A vacuum bottle has an alumina tube with a stainless cap at each end, and this ring makes the vacuum-tight joint between them, 40,000 times a year. The tube is 72 mm outside. From its end face, a ground seat 60.8 mm in diameter goes 2.5 mm deep into the bore. The cap's open rim is 68 mm outside, in sheet of 0.8 or 1 mm, and must sit concentric with the tube. Everything is brazed at about 830 °C with no centring jig, and the steel then shrinks about 0.5 mm more on the diameter than the ceramic. The ring must not stand out beyond the tube.

The joint has to give way without cracking the ceramic, so the ring is soft oxygen-free copper with only a 0.8 mm web between ceramic and cap. It yields as the steel shrinks.

It also does the centring. A lip, 60.2 mm across and 2 long, enters the ceramic's seat. The 0.6 mm of play looks loose when cold, but copper grows more than alumina: 60.2 x (19 - 8) x 10⁻⁶ x 800 = 0.53 mm, so under 0.1 is left at brazing heat. On the other side a socket, 68.2 mm across and 0.8 deep, takes the cap's rim.

Turning from tube takes 42 g of copper for a 14 g ring, before parting off, so two thirds goes to chips; solid bar would take 129 g. One chucking for lip and socket keeps them in line. The outside is 71.5 mm, just within the tube, with a 0.8 mm radius on the outer edge.

CAD program (FreeCAD, mm):

```python
"""Seal ring. Soft copper between ceramic and steel: it yields as they cool from the braze. Its lip and its socket centre the cap on the envelope."""

import FreeCAD as App
import Part
from FreeCAD import Vector

BRAZE_PLAY = 0.2  # on the diameter of a brazed seat
SEAT_D = 60.8
RING_D, RING_H, RING_R = 71.5, 1.6, 0.8
RING_T, LIP_T, LIP_H = 0.8, 0.8, 2  # the web under the cap's rim; the lip in the envelope's seat
LIP_PLAY = 0.6  # closes to 0.07 at brazing heat, as copper grows more than alumina
CAP_D = 68
LIP_D = SEAT_D - LIP_PLAY

r, socket, lip = RING_D / 2, (CAP_D + BRAZE_PLAY) / 2, LIP_D / 2

part = Part.makeCylinder(r, RING_H)
rim = [e for e in part.Edges if abs(e.CenterOfMass.z - RING_H) < 1e-6]
part = part.makeFillet(RING_R, rim)
part = part.fuse(Part.makeCylinder(lip, LIP_H + RING_T, Vector(0, 0, -LIP_H)))
part = part.cut(Part.makeCylinder(socket, RING_H, Vector(0, 0, RING_T)))
part = part.cut(Part.makeCylinder(lip - LIP_T, LIP_H + RING_H, Vector(0, 0, -LIP_H)))

result = part.removeSplitter()
Part.show(result)
```
